Water leaves the turning stem of a hose reel through a short pipe, which brings it to the garden hose's threaded nipple beside the barrel. Take the stem's axis as zero and the pipe's first direction as y. The pipe starts in a 19.1 mm brass socket with its floor at y 6.5 and its mouth at y 16. It ends at y 47, 82 mm to the side, pointing 140 degrees away from its first direction. The brass nipple, also bored 19.1 mm, covers its last 18 mm. The hose hangs on this pipe alone and can jerk it with 300 N, 89 mm from the socket's mouth. Pressure is 7 bar, and the passage needs 95 mm2 or more. 30,000 pipes a year, used outdoors.

Both neighbours are brass, so a brass tube brazes to them and doesn't rust. At 19 mm outside it leaves 0.1 mm in the sockets for the braze to run into.

The jerk sets the wall. 300 N at 89 mm makes 27 Nm at the socket's mouth. A 2.5 mm wall takes it at 56 MPa; a 1 mm wall would see 110, about where annealed brass yields. The 14 mm bore has 154 mm2, well over what the water needs.

A single bend of 140 degrees makes the whole turn. Its 36 mm radius is nearly two diameters, which annealed tube can follow, and it leaves 29 mm straight at the end, enough for the nipple's 18.

CAD program (CadQuery, mm):

```python
"""Gooseneck."""

import math

import cadquery as cq

GOOSE_D = 19
GOOSE_WALL = 2.5
GOOSE_SEAT = 6.5
GOOSE_RISE, GOOSE_R, GOOSE_BEND, GOOSE_TAIL = 46, 36, 140, 29  # where the bend starts, its radius and angle, and the straight after it


def bend_point(angle):
    a = math.radians(angle)
    return (GOOSE_R * (math.cos(a) - 1), GOOSE_RISE + GOOSE_R * math.sin(a))


way = (
    cq.Workplane("XY")
    .moveTo(0, GOOSE_SEAT)
    .lineTo(0, GOOSE_RISE)
    .threePointArc(bend_point(GOOSE_BEND / 2), bend_point(GOOSE_BEND))
    .polarLine(GOOSE_TAIL, 90 + GOOSE_BEND)
    .wire()
)
d = GOOSE_D
bore = GOOSE_D - 2 * GOOSE_WALL

result = (
    cq.Workplane("ZX", origin=(0, GOOSE_SEAT, 0))
    .circle(d / 2)
    .circle(bore / 2)
    .sweep(way)
)
```
